Rubber skirts at both ends of a scrubbing deck keep the water in. A skirt held by its screws alone would wave and leak between them; this piece clamps it to the deck.
- Skirt: 2 mm rubber, 174 mm long, from 2 to 27.5 mm above the floor. At least its lowest 10 mm must bend freely.
- Five M4 threads, 22 mm above the floor and 34 mm apart, the first 12 mm from the skirt's front end.
- One end of the deck has button-head screws, the other has studs with nuts 7 mm across flats.
- Behind the skirt at the end with the screws, two flush rubber plugs, 22 mm across, cover the rollers' ends. Their centres are 32 mm above the floor, 29 and 97 mm behind the skirt's front end.
- As the bristles wear, the deck sinks by up to 10 mm, and the piece must not touch the floor.
- Constant contact with dirty water and detergent.
- 8,000 a year; the same piece should fit both ends.

A flat strip under all five screws spreads their force along the rubber. It sits in detergent all day, so I take stainless 304, passivated and without paint that the nuts would scratch. Laser cutting from 1.21 mm sheet needs no tool.

The strip is as long as the skirt, 174 mm, and reaches from 15 to 27 mm above the floor. That leaves 13 mm of rubber free to bend, and 5 mm under the steel when the deck has sunk by 10. The upper edge leaves room for screw heads and nuts.

The holes are 4.4 mm, for easy fitting over studs. Being flat, the strip can be turned over, so one piece serves both ends. Two arcs of 12 mm radius are cut into the upper edge, in line with the rollers' ends; 5 mm of height remains below them. The corners are rounded to 2 mm.

The part in build123d (millimetres):

```python
"""Skirt strip, drawn lying flat. x runs to the rear and counts from the robot's drive axle, so the skirt's front end is at x = -262; y is the height above the floor, z the thickness."""

import math
from build123d import *

THIN = 1.21
ROLLER_D = 64
ROLLER_Y = (-233, -165)
SKIRT_Y = (-262, -88)
SKIRT_Z = (2, 27)
SKIRT_SCREWS = [(ROLLER_Y[0] - 17 + 34 * k, 22) for k in range(5)]


def tan(angle):
    return math.tan(math.radians(angle))


def moved(plane, x=0, y=0, z=0):
    return Plane(plane.from_local_coords((x, y, z)), plane.x_dir, plane.z_dir)


def span(x0, x1, y0, y1, r=0):
    return [(x0, y0, r), (x1, y0, r), (x1, y1, r), (x0, y1, r)]


def outline(corners, grow=0, plane=Plane.XY):
    """A closed wire through corners (x, y) or (x, y, radius), moved outward by grow."""
    points = [Vector(c[0], c[1]) for c in corners]
    following = points[1:] + points[:1]
    hand = math.copysign(1, sum(a.cross(b).Z for a, b in zip(points, following)))
    ways = [(b - a).normalized() for a, b in zip(points, following)]
    bends = []
    for k, corner in enumerate(corners):
        a, b = ways[k - 1], ways[k]
        turn = math.atan2(a.cross(b).Z, a.dot(b))
        tip = points[k] + Vector(a.Y + b.Y, -a.X - b.X) * (hand * grow / (1 + a.dot(b)))
        r = max(corner[2] + grow * math.copysign(1, turn * hand), 0.2) if len(corner) > 2 and corner[2] else 0
        leg = r * math.tan(abs(turn) / 2)
        bends.append((tip - a * leg, tip + (b - a).normalized() * (r / math.cos(turn / 2) - r) if r else None, tip + b * leg))
    edges = []
    for (start, middle, end), (onward, _, _), way in zip(bends, bends[1:] + bends[:1], ways):
        assert (onward - end).dot(way) > -1e-5, f"the radii at {tuple(end)} overlap"
        if middle is not None:
            edges.append(Edge.make_three_point_arc(*map(plane.from_local_coords, (start, middle, end))))
        if (onward - end).length > 1e-5:
            edges.append(Edge.make_line(*map(plane.from_local_coords, (end, onward))))
    return Wire(edges)


def stack(corners, levels, plane=Plane.XY):
    """A ruled loft of one outline through levels (height, grow)."""
    return Solid.make_loft([outline(corners, grow, plane.offset(z)) for z, grow in levels], ruled=True)


def slab(corners, z0, z1, plane=Plane.XY, draft=0, grow=0):
    """An extrusion from z0 to z1 that narrows by its draft."""
    if draft:
        return stack(corners, [(z0, grow), (z1, grow - abs(z1 - z0) * tan(draft))], plane)
    return Solid.extrude(Face(outline(corners, grow, plane.offset(z0))), plane.z_dir * (z1 - z0))


def spun(profile, plane=Plane.XY):
    """A profile of corners (radius, height), revolved about the plane's normal."""
    return Solid.revolve(Face(outline(profile, 0, Plane(plane.origin, plane.x_dir, -plane.y_dir))), 360, Axis(plane.origin, plane.z_dir))


def rod(d, z0, z1, plane=Plane.XY, draft=0):
    """A round boss or hole, d across at z0, that narrows toward z1 by its draft."""
    return spun([(0, z0), (d / 2, z0), (d / 2 - abs(z1 - z0) * tan(draft), z1), (0, z1)], plane)


def holes(d, places, plane=Plane.XY, z0=-10, z1=10):
    return [rod(d, z0, z1, moved(plane, *place)) for place in places]


def cut(*tools):
    add(list(tools), mode=Mode.SUBTRACT)


def join(*features):
    add(list(features))


ROLLER_ENDS = [(y, ROLLER_D / 2) for y in ROLLER_Y]

with BuildPart() as strip:
    join(slab(span(*SKIRT_Y, 15, SKIRT_Z[1], 2), 0, THIN))
    cut(*holes(4.4, SKIRT_SCREWS), *holes(24, ROLLER_ENDS))

result = strip.part
```
